A pneumatic clamp presses sheet metal against a fixed anvil with up to 480 N, and this piece is the pressing face on its 12 mm piston rod, which ends in an M8 stud 8 mm long. With the clamp open, the rod's shoulder is 28 mm from the anvil; the stroke is 15 mm, and the open mouth must be at least 9 mm wide. The anvil's flat ends 6 mm above the rod's axis, and a 5 mm sensor looks out of it 14.5 mm from that axis and must stay uncovered. To spare the sheet, the pressure should stay under 3 MPa. Two clamps to a gripper make 3,000 pieces a year.

Round shape, one thread, thousands a year: this is a bar-lathe part. I turn it from C45, tap it and zinc-plate it.

The length is 18 mm, which leaves a mouth of 28 - 18 = 10 mm. The jaw would meet the bare anvil with 5 mm of stroke in hand, so thin sheet is always gripped.

The head is 22 mm across. The sensor's edge lies 12 mm from the axis, so the head passes it by 1 mm. Its face, less the 1 mm chamfer and the part above the anvil's edge, bears on about 270 mm²: 480 / 270 = 1.8 MPa.

Behind the head a 14 mm neck leaves 3 mm of steel round the M8 thread. The thread is 11 mm deep, so the 8 mm stud goes fully in and the jaw seats on the rod's shoulder. About 3 mm stay solid between the drilled hole and the face.

The model, in build123d:

```python
"""Moving jaw."""

import math
from collections import namedtuple
from build123d import *

WAYS = {"+X": Vector(1, 0, 0), "-X": Vector(-1, 0, 0), "+Y": Vector(0, 1, 0), "-Y": Vector(0, -1, 0), "+Z": Vector(0, 0, 1), "-Z": Vector(0, 0, -1)}
Flat = namedtuple("Flat", "way at width height over", defaults=(12,))  # over: how much may stand above it
Seat = namedtuple("Seat", "way at d depth cored edge", defaults=(0, 0))  # cored: the hole that is there before; edge: lead-in of a fit
Recess = namedtuple("Recess", "way at d depth hub")
Holes = namedtuple("Holes", "way points d depth kind sunk fine", defaults=("plain", None, 0))  # kind: plain, tap, tap through, ream, ream to point; sunk: (d, depth), depth 0 for a countersink; fine: pitch
PITCH = {3: 0.5, 4: 0.7, 5: 0.8, 6: 1, 8: 1.25, 10: 1.5, 12: 1.75, 16: 2}
CORE = {3: 2.5, 4: 3.3, 5: 4.2, 6: 5, 8: 6.8, 10: 8.5, 12: 10.2, 16: 14}
KEY = {9: (3, 3, 1.8), 10: (3, 3, 1.8), 12: (4, 4, 2.5), 15: (5, 5, 3), 17: (5, 5, 3), 24: (8, 7, 4), 30: (8, 7, 4), 32: (10, 8, 5)}  # DIN 6885 by shaft: width, height, depth in the shaft


def facing(way, at=(0, 0, 0)):
    """The place at a point whose z looks along way."""
    return Plane(origin=Vector(at), x_dir=(0, 1, 0) if "X" in way else (1, 0, 0), z_dir=WAYS[way]).location


Keyway = namedtuple("Keyway", "shaft start end")  # along z, on the +x side; start and end are the cutter's centres
PUCK_D, PUCK_X = 22, (20, 38)


def outline(points, radius=0, plane=Plane.XY):
    """A face through the points, with all corners rounded, or those whose point names a radius."""
    with BuildSketch(plane) as sketch:
        with BuildLine():
            Polyline(*(p[:2] for k, p in enumerate(points) if math.dist(p[:2], points[k - 1][:2]) > 1e-6), close=True)
        make_face()
        for x, y, r in (p for p in points if len(p) == 3):
            fillet(sketch.vertices().sort_by_distance((x, y, 0))[0], r)
        if radius:
            fillet(sketch.vertices(), radius)
    return sketch.sketch


def belt(circles, plane=Plane.XY):
    """The face that a band round the circles (x, y, radius) encloses."""
    lines = []
    for a in circles:
        for b in circles:
            if (gap := math.dist(a[:2], b[:2])) > abs(a[2] - b[2]):
                angle = (math.atan2(b[1] - a[1], b[0] - a[0]) - math.acos((a[2] - b[2]) / gap)) % math.tau
                reach = lambda c: c[0] * math.cos(angle) + c[1] * math.sin(angle) + c[2]
                if all(reach(c) < reach(a) + 1e-6 for c in circles):
                    lines.append((angle, a, b))
    lines.sort()
    on = lambda c, angle: (c[0] + c[2] * math.cos(angle), c[1] + c[2] * math.sin(angle))
    with BuildSketch(plane) as sketch:
        with BuildLine():
            for (angle, a, b), (then, _, _) in zip(lines, lines[1:] + lines[:1]):
                Line(on(a, angle), on(b, angle))
                ThreePointArc(on(b, angle), on(b, angle + (then - angle) % math.tau / 2), on(b, then))
        make_face()
    return sketch.sketch


def turned(*profile):
    """The solid that a profile of (radius, z) sweeps about z."""
    with BuildPart() as part:
        revolve(outline(profile, plane=Plane.XZ), Axis.Z)
    return part.part


def stepped(outside, inside=(), edge=0.5):
    """A turned profile from steps (diameter, from z, to z) that follow each other upward, with its end edges chamfered."""
    def side(steps, way):
        points = [(d / 2, z) for d, *span in steps for z in span]
        (r0, z0), (r1, z1) = points[0], points[-1]
        return [(r0 - way * edge, z0), (r0, z0 + edge), *points[1:-1], (r1, z1 - edge), (r1 - way * edge, z1)]
    return (*side(outside, 1), *(side(inside, -1)[::-1] if inside else ((0, outside[-1][2]), (0, outside[0][1]))))


def ring(d, bore, z0, z1):
    return turned((bore / 2, z0), (d / 2, z0), (d / 2, z1), (bore / 2, z1))


def cutters(feature):
    """The solids that a machined feature takes away."""
    if isinstance(feature, Flat):
        return [facing(feature.way, feature.at) * Pos(-feature.width / 2, -feature.height / 2) * Solid.make_box(feature.width, feature.height, feature.over)]
    r, depth = feature.d / 2, feature.depth
    if isinstance(feature, Recess):
        return [facing(feature.way, feature.at) * ring(feature.d, feature.hub, -depth, 0)]
    if isinstance(feature, Seat):
        return [facing(feature.way, feature.at) * turned((0, 0), (r + feature.edge, 0), (r, -feature.edge), (r, -depth), (0, -depth))]
    mouth = [(feature.sunk[0] / 2, 0), (feature.sunk[0] / 2, -feature.sunk[1]), (r, -feature.sunk[1] or r - feature.sunk[0] / 2)] if feature.sunk else [(r, 0)]
    floor = [(0, -depth - r * math.tan(math.radians(31)) * (feature.kind == "ream to point"))]
    if feature.kind == "tap":
        core, deep = CORE[feature.d] / 2, depth + 2 * PITCH[feature.d]
        floor = [(core, -depth), (core, -deep), (0, -deep - core * math.tan(math.radians(20)))]
    tool = turned((0, 0), *mouth, (r, -depth), *floor)
    return [facing(feature.way, p) * tool for p in feature.points]


def keyway(slot):
    """The keyway of a shaft, DIN 6885."""
    w, _, deep = KEY[slot.shaft]
    with BuildPart() as part:
        extrude(belt([(0, slot.start, w / 2), (0, slot.end, w / 2)], Plane.YZ.offset(slot.shaft / 2 - deep)), deep + 1, (1, 0, 0))
    return part.part


def machined(profile, *features):
    """A turned piece with holes or keyways."""
    with BuildPart() as part:
        add(turned(*profile))
        for feature in features:
            add(keyway(feature) if isinstance(feature, Keyway) else cutters(feature), mode=Mode.SUBTRACT)
    return part.part


CLAMP_JAW = stepped([(14, 0, 8), (PUCK_D, 8, PUCK_X[1] - PUCK_X[0])], edge=1)
CLAMP_JAW_TAP = Holes("-Z", ((0, 0, 0),), 8, 11, "tap")

result = machined(CLAMP_JAW, CLAMP_JAW_TAP)
```
